Job: pull the finger of a sprung latch arm inward when a cam turns, and otherwise leave it free while the arm's platform shakes. Origin: motor axis; the arm is on the -x side, the cam on the +x side. Heights are from the floor of the guide channel.

- Channel: aluminium, 15.4 mm wide, 3 mm deep, closed at x 34.6, open past the finger.
- Stroke: 4.7 mm toward +x, driven through a 2.5 mm dowel that carries a cam roller, at x 27.2 before the stroke.
- Finger: 6 mm wide, from x -62.5 to -59 at rest, reaching down through the slide's level. It tilts as it is pulled, with up to 60 N. While shaking it circles to x -57 and 1 mm to each side.
- The 5 mm motor shaft crosses the channel at the origin.
- Sensors above the channel read a 3 x 2 mm magnet at x -40.
- Greased; 1,000 a year.

The slide runs in an aluminium channel and carries a magnet, so I choose brass: it slides well when greased, is non-magnetic and mills cleanly. The strip is 15 x 2.8 mm, which leaves 0.2 mm of play at each side and in height.

An eye surrounds the finger. Its outer edge at x -65.1 stays 2.6 mm from the finger while the platform shakes, so the first part of the stroke is free and the last 2.1 mm pulls the arm. The eye is 9.6 mm wide, 0.8 mm more than the circling finger needs at each side. Its upper rim is rounded to 1.5 mm, because the finger tilts and bears there.

A slot from x -8 to 4 passes round the motor shaft, with at least 0.8 mm left at the end of the stroke. The dowel is pressed into a 2.48 mm hole. The magnet lies in a blind pocket 2.1 mm deep, just under the upper face and close to the sensors.

The part in FreeCAD (millimetres):

```python
"""Long slide."""

import FreeCAD as App
import Part
from FreeCAD import Vector

CAM_X = 38
CAM_SHUT = 10.8
ROLLER_PIN_D = 2.5
PIN_PRESS = 0.02
SLIDE_W = 15
SLIDE_T = 2.8
SLIDE_RIM = 2.5
EYE_X0, EYE_W, EYE_R, SHAFT_SLOT = 53.5, 9.6, 1.5, (-8, 4, -3.5, 3.5)
NEAR_EYE = 65.1
SLIDE_MAGNET = (-40, 0)
SIDES = (-1, 1)
ROLLERS = [(CAM_X + i * CAM_SHUT, 0) for i in SIDES]


def block(x0, x1, y0, y1, z0, z1, r):
    """A pad or pocket drawn at z0 and extruded to z1."""
    body = Part.makeBox(abs(x1 - x0), abs(y1 - y0), z1 - z0, Vector(min(x0, x1), min(y0, y1), z0))
    uprights = [e for e in body.Edges if abs(e.CenterOfMass.z - (z0 + z1) / 2) < 0.01]
    return body.makeFillet(r, uprights)


def slide(way, eye, roller):
    """Draws an arm's finger inward by the rounded edge of its eye; way says to which end it reaches."""
    strip = block(roller[0] - way * SLIDE_RIM, way * (eye + SLIDE_RIM), -SLIDE_W / 2, SLIDE_W / 2, 0, SLIDE_T, 2.5)
    strip = strip.cut(block(way * EYE_X0, way * eye, -EYE_W / 2, EYE_W / 2, 0, SLIDE_T, 1.7))
    rim = [
        e for e in strip.Edges
        if e.CenterOfMass.z > SLIDE_T - 0.01
        and EYE_X0 - 0.1 < way * e.CenterOfMass.x < eye + 0.1
        and abs(e.CenterOfMass.y) < EYE_W / 2 + 0.1
    ]
    strip = strip.makeFillet(EYE_R, rim)
    return strip.cut(Part.makeCylinder((ROLLER_PIN_D - PIN_PRESS) / 2, SLIDE_T, Vector(*roller, 0)))


piece = slide(-1, NEAR_EYE, ROLLERS[0])
piece = piece.cut(block(*SHAFT_SLOT, 0, SLIDE_T, 3))  # passes round the motor's shaft
piece = piece.cut(Part.makeCylinder(3.1 / 2, 2.1, Vector(*SLIDE_MAGNET, SLIDE_T - 2.1)))

result = piece
Part.show(result)
```
